This rail runs along the middle of a small greenhouse cart and ties its front and rear axle towers, whose inner faces stand 462 mm apart. At each end one M5 screw comes through the tower on the rail's axis and reaches 10 mm past the face; the tower plate is solid for 15 mm below that axis. A floor plate with electronics, about 2 kg in all, lies on top and is held by M5 screws 151 and 391 mm from the front end, whose places may shift a little from cart to cart. When one axle pushes against the other, up to 430 N passes along the frame. It comes in at the ground, 128 mm below this rail's axis, and two more rails tie the towers 131 mm above that axis. The air is damp, and 40 are needed a year.

The job is a straight tie with a thread in each end and a top face that takes screws at movable places. Slotted 20 x 20 mm profile in 6063-T6 does all three and stands the damp, so the piece is only sawn to 462 mm and tapped.

- **Ends.** The profile's 4.2 mm core hole is the tapping size for M5, so no drilling is needed. The thread runs 16 mm deep and the screw uses 10 mm of it, two diameters. Half the width is 10 mm, so the end face bears wholly on the solid part of the tower plate.
- **Top.** The slot takes M5 nuts anywhere along its length, so the floor plate's screws need no holes here.
- **Strength.** The 430 N acts at the ground, so the towers lever against the upper rails and this one bears 430 N × 259/131 = 850 N, as a push or a pull. In the 14.2 mm² of an M5 screw that is 60 MPa, which is still small. The 2 kg in mid-span bends the rail with only 20 N × 462/4 = 2.3 N m.

The part in FreeCAD (millimetres):

```python
"""Spine rail."""

import FreeCAD as App
import Part
from FreeCAD import Vector

WHEELBASE = 512
TOWER_HALF = 25
UP, DOWN = Vector(0, 0, 1), Vector(0, 0, -1)

TOWER_IN = WHEELBASE / 2 - TOWER_HALF
BAR_FACE = [(10, -10), (10, -3.1), (8.2, -3.1), (8.2, -5.5), (6.6, -5.5), (3.9, -2.8), (3.9, 2.8), (6.6, 5.5), (8.2, 5.5), (8.2, 3.1), (10, 3.1)]
BAR_SECTION = [Vector(x * c - y * s, x * s + y * c, 0) for c, s in ((1, 0), (0, 1), (-1, 0), (0, -1)) for x, y in BAR_FACE]
BAR_ROUND = 2
BAR_CORE = 4.2
BAR_THREAD = 16

SPINE_RAIL = 2 * TOWER_IN


def make_bar(length):
    """A length of profile along z, tapped M5 in both ends."""
    outline = Part.makePolygon([*BAR_SECTION, BAR_SECTION[0]])
    bar = Part.Face(outline).extrude(Vector(0, 0, length))
    corners = [e for e in bar.Edges if abs(e.CenterOfMass.x) > 9.9 and abs(e.CenterOfMass.y) > 9.9]
    bar = bar.makeFillet(BAR_ROUND, corners)

    # the core is also the M5 tapping drill
    bar = bar.cut(Part.makeCylinder(BAR_CORE / 2, length))
    bar = bar.cut(Part.makeCylinder(5 / 2, BAR_THREAD, Vector(0, 0, 0), UP))
    bar = bar.cut(Part.makeCylinder(5 / 2, BAR_THREAD, Vector(0, 0, length), DOWN))
    return bar


result = make_bar(SPINE_RAIL)
Part.show(result)
```
